A 20 A leaf switch needs a yielding fixed side: the other contact comes up against it, pushes it on by about 0.6 mm and should meet about 0.9 N. With the datum at the middle of this blade under its own contact, x toward the free end and y in the direction of the push, a terminal face at y = 4.2 mm takes the blade on its inner side with 1.6 mm rivets at x = −29.2 and −24.2; a fixed post, sloped about 15°, stops it from below at x = −9.2, y = 1.2. The contact has a 1.6 mm shank and a 4 mm head. When the other side snaps away the blade strikes the post, and that sets the open gap; 900,000 a year, three in each timer.

The same strip has to carry 20 A and act as the spring, so it's phosphor bronze, 0.38 x 8 mm, from a progressive die.

The root lies flat on the terminal. From there the blade slopes down to the post, with the post's own slope so that it rests on a face, and then levels out under the contact so that the two contacts meet squarely.

Pushed, it bends from the terminal's edge, about 21.5 mm from the contact, with 3 × 110,000 × 0.0366 / 21.5³ ≈ 1.2 N/mm. Over 0.6 mm that gives 0.7 N. The blade is also bent 0.9° further than it sits, at the root's end, 19.2 mm from the contact. That is 0.3 mm more, or nearly 0.4 N, and makes about 1.1 N in all, 0.2 N more than asked. 0.4° would give 0.9 N, but a die hardly holds a bend that closely, and the extra bend also has to hold the blade on the post, so that the gap is set by the post and not by the blade's free shape. So it stays at 0.9°, and the strip must become thinner instead: 0.36 mm gives 3 × 110,000 × 0.0311 / 21.5³ ≈ 1.03 N/mm, and over the same 0.9 mm about 0.93 N. That leaves 5% less section for the 20 A. The stress is near 120 MPa with either strip.

The end stops 2 mm past the contact's middle, just enough to back its head.

The model, in CadQuery:

```python
"""Contact blade, drawn as it sits on its post, without the extra bend of 0.9 degrees.
It rests there until the other contact meets it, and then gives 0.6 mm and presses the contacts with about 1.1 N.

X and Y run as in the brief, but the brief's datum lies at x = CONTACT_X, y = MATE_Y (-3.8, 9.38).
"""

import math

import cadquery as cq

BLADE_T, BLADE_W, BLADE_R = 0.38, 8, 1.2
ROOT_X = -30.5
KINK_X = -23
LEVEL_X = -7.5
CONTACT_X = -3.8
LEG_H = 6.5
CONTACT_D, CONTACT_H, CONTACT_GAP = 4, 0.8, 0.9
RIVET_PITCH = 5
RIVET_HOLE = 1.7
TAB_T = 0.81
TAB_PITCH = 7.8
CAM_ROOT_Y = LEG_H + 0.3
MATE_ROOT_Y = CAM_ROOT_Y + TAB_PITCH - TAB_T - BLADE_T
MATE_Y = LEG_H + BLADE_T + 2 * CONTACT_H + CONTACT_GAP

# The bends' corners lie on the mitre lines, half a thickness either side of the middle
half = BLADE_T / 2
slope = math.atan2(MATE_ROOT_Y - MATE_Y, LEVEL_X - KINK_X)
lean = half * math.tan(slope / 2)
root_end = ROOT_X - RIVET_PITCH
contact_end = CONTACT_X + CONTACT_D / 2

kink_under = (KINK_X - lean, MATE_ROOT_Y - half)
kink_over = (KINK_X + lean, MATE_ROOT_Y + half)
level_under = (LEVEL_X - lean, MATE_Y - half)
level_over = (LEVEL_X + lean, MATE_Y + half)

leaf = (
    cq.Workplane("XY")
    .polyline([
        (root_end, MATE_ROOT_Y - half),
        kink_under,
        level_under,
        (contact_end, MATE_Y - half),
        (contact_end, MATE_Y + half),
        level_over,
        kink_over,
        (root_end, MATE_ROOT_Y + half),
    ])
    .close()
    .extrude(BLADE_W / 2, both=True)
)

# Inside radius BLADE_R, and one thickness more on the outside
for (x, y), r in (
    (kink_under, BLADE_R),
    (kink_over, BLADE_R + BLADE_T),
    (level_under, BLADE_R + BLADE_T),
    (level_over, BLADE_R),
):
    leaf = leaf.edges("|Z").edges(cq.selectors.NearestToPointSelector((x, y, 0))).fillet(r)

holes = (
    cq.Workplane("XZ")
    .pushPoints([(ROOT_X - RIVET_PITCH / 2, 0), (ROOT_X + RIVET_PITCH / 2, 0), (CONTACT_X, 0)])
    .circle(RIVET_HOLE / 2)
    .extrude(-2 * MATE_ROOT_Y)
)

result = leaf.cut(holes)
```
